In a robot's head, air tubes cross the space between two moving belts. They need a fixed guide there, which also holds the two unions where the arms' tubes part.

- Datum: the middle of the head's floor; x rearward, y sideways.
- Supply tube: 4 mm, along x at y 0, 9 mm up.
- Two straight unions, 6 mm in diameter and 18 long, along x from -4 to 14, at y 11, 20 and 31 mm up. The last 1 mm at each end is a release ring, as wide as the union; it is pushed in by 1 mm to free the tube, and must stay free to move.
- Belts run 5 to 14 mm up on both sides. Their backs pass y ±34 at x 0 and ±17 at x 10.
- The floor's cable opening ends at x -10; the deck is 44 mm up.
- Pushing in a tube: about 20 N along x.
- 300 a year.

All three lines run the same way, so a flat post across them can carry everything in plain through holes. It is milled from acetal, lying on its side, 8 mm thick and 37 mm high.

It stands from x -3 to 5. That keeps about 4 mm or more between the post's upright and the belts. But a front face that is flat all the way up blocks both unions' front release rings: they lie against it at x -3 and can't go in the 1 mm that frees a tube. So the upright's front face is milled back by 2 mm, to x -1, from 14 mm up to its top. That leaves 1 mm behind a ring that is pushed in, and 6 mm to grip each union. The unions press into 5.9 mm holes, and acetal yields enough to take the 0.1 mm. The supply tube passes loosely through 4.5 mm.

A foot, 4 mm thick and 15 mm long, takes two M3 screws beside the upright, where a key reaches them from above. A push of 20 N at 31 mm tips the post about its edge, 4 mm from the screws: 20 × 31 / 4 = 155 N, shared by both.

CAD program (FreeCAD, mm):

```python
"""Union post."""

import FreeCAD as App
import Part
from FreeCAD import Vector

CLEARANCE = {2: 2.4, 3: 3.4, 4: 4.5, 5: 5.5, 8: 9}
HOSE_D = 4
SUPPLY_Z = 9
STATIONS_Z = (20, 31)
VALVE_PORT_PITCH = 11
TUBE_UNION_D = 6
UNION_POST_X, UNION_POST_T, UNION_POST_H, UNION_POST_Y, UNION_POST_FOOT, UNION_POST_SCREW_Y = 1, 8, 37, (-20, -5, 17), 4, (-16, -9)  # toe, then the post's two sides
UNION_PRESS = 0.1
UNION_POST_RELIEF = (2, 14)  # the front is milled back so far, from this height up, to free the unions' release rings


def drill(shape, places, way, d, depth):
    """Holes into the face at each place."""
    return shape.cut([Part.makeCylinder(d / 2, depth, at, way) for at in places])


UNION_POST_SCREWS = [Vector(UNION_POST_X, y, 0) for y in UNION_POST_SCREW_Y]


def make_union_post():
    """Stands between the arms' belts; it leads the supply tube past them, and both arms' tube unions are pressed into it"""
    (toe, near, far), t, foot = UNION_POST_Y, UNION_POST_T, UNION_POST_FOOT
    points = [(toe, 0), (far, 0), (far, UNION_POST_H), (near, UNION_POST_H), (near, foot), (toe, foot), (toe, 0)]
    profile = Part.makePolygon([Vector(UNION_POST_X - t / 2, y, z) for y, z in points])
    post = Part.Face(profile).extrude(Vector(t, 0, 0))
    post = post.makeFillet(1.2, [e for e in post.Edges if e.BoundBox.XLength > t / 2])
    relief, start = UNION_POST_RELIEF
    post = post.cut(Part.makeBox(t, 2 * UNION_POST_H, UNION_POST_H, Vector(UNION_POST_X - t / 2 + relief - t, -UNION_POST_H, start)))

    side, inward = UNION_POST_X + t / 2, Vector(-1, 0, 0)
    post = drill(post, [Vector(side, 0, SUPPLY_Z)], inward, CLEARANCE[HOSE_D], t)
    post = drill(post, [Vector(side, VALVE_PORT_PITCH, z) for z in STATIONS_Z], inward, TUBE_UNION_D - UNION_PRESS, t)
    return drill(post, UNION_POST_SCREWS, Vector(0, 0, 1), CLEARANCE[3], UNION_POST_FOOT)


result = make_union_post()
Part.show(result)
```
